This is the plain half of the housing for a drone's small stabilised camera. The other half carries the tilt motor and is yours to match at the seam, a vertical plane through the camera's centre.

Take that centre as datum. The camera module is a block 26 mm square, from 16 mm ahead of the centre to 14 mm behind it. A lens hood closes the front 25 mm ahead: it has a rim 38 mm across and a neck of 34.2 mm that reaches 1.5 mm inside. Behind, keep within 28 mm of the centre, where a lead passes as the camera tilts.

The module has an inertial sensor in it and gives off 3 W. Weight counts, because small motors hold the camera steady. It flies in sun and dust, and the rental houses want it light in colour.

The module's rear corners are 23.1 mm from the centre. A ball of 26 mm radius with a 1.5 mm wall clears them by 1.4 mm and stays inside the 28 mm limit, so the back is spherical. Ahead of the centre it draws in smoothly to 38 mm across, to meet the hood's rim, and leaves a 34.4 mm opening for the neck.

ASA stands the sun in a light colour, and injection moulding gives the thin wall. Half an egg draws straight off its core at the seam, with no slides.

Round the rear half of the seam, the inner part of the edge is cut back 1 mm and leaves an outer lip 0.95 mm thick. The other half's tongue drops into it, which lines the two up. The step and the plain front edges are glued with a two-part acrylic adhesive. Ultrasonic welding wouldn't do: neither half has the small ridge, about 0.3 mm high, that should melt first, and the vibration can break the module's inertial sensor, which has to be inside by then. A flat cut 21.5 mm above the centre opens half of a vent in the top for the module's heat. With both halves joined that is a hole of about 25 by 13 mm, which would let dust onto the module if it were left open. So a stainless steel mesh with 0.025 mm openings is glued over it with the same adhesive once the halves are joined. It lies on the flat and is bent up at the rear to the shell's edge, which stands about 3 mm higher there. That stops all but the finest dust. It also holds back air, so the module's temperature at 3 W has yet to be measured with the mesh on.

The model, in CadQuery:

```python
"""Camera shell."""

import math
import cadquery as cq

SEAM_STEP, SEAM_LIP = 1, 0.95  # depth of the step that locates the two glued shells, and the wall left outside it
CAMERA_R = 26
CAMERA_WALL = 1.5
CAMERA_NOSE = 25
HOOD_D = 38


def tan(degrees):
    return math.tan(math.radians(degrees))


def camera_body(inset):
    """The camera's egg, which looks along -y; with an inset the room inside it."""
    r, nose = CAMERA_R - inset, HOOD_D / 2 - inset * 1.2
    return (
        cq.Workplane("XY")
        .moveTo(0, r)
        .threePointArc((r * math.sqrt(0.5), r * math.sqrt(0.5)), (r, 0))
        .tangentArcPoint((nose, -CAMERA_NOSE), relative=False)
        .lineTo(0, -CAMERA_NOSE)
        .close()
        .revolve(360, (0, 0, 0), (0, 1, 0))
    )


def camera_seam(inset):
    """The seam's rear half, where one shell steps into the other."""
    r = CAMERA_R - inset
    return cq.Workplane("YZ").moveTo(0, -r).threePointArc((r, 0), (0, r)).close()


shell = camera_body(0).cut(camera_body(CAMERA_WALL))

vent = [(-3, 32), (-3, 21.5), (-22, 21.5), (-22, 32)]  # a fine steel mesh is glued over it when the shells are joined
spread = 20 * tan(2)
vent_end = [
    (-3 + spread, 32 + spread),
    (-3 + spread, 21.5 - spread),
    (-22 - spread, 21.5 - spread),
    (-22 - spread, 32 + spread),
]
shell = shell.cut(
    cq.Workplane("YZ")
    .polyline(vent)
    .close()
    .workplane(offset=20)
    .polyline(vent_end)
    .close()
    .loft(ruled=True)
)

half = cq.Workplane("XY").box(2 * CAMERA_R, 4 * CAMERA_R, 4 * CAMERA_R, centered=(False, True, True))
shell = shell.intersect(half)
shell = shell.cut(camera_seam(SEAM_LIP).extrude(SEAM_STEP))

result = shell
```
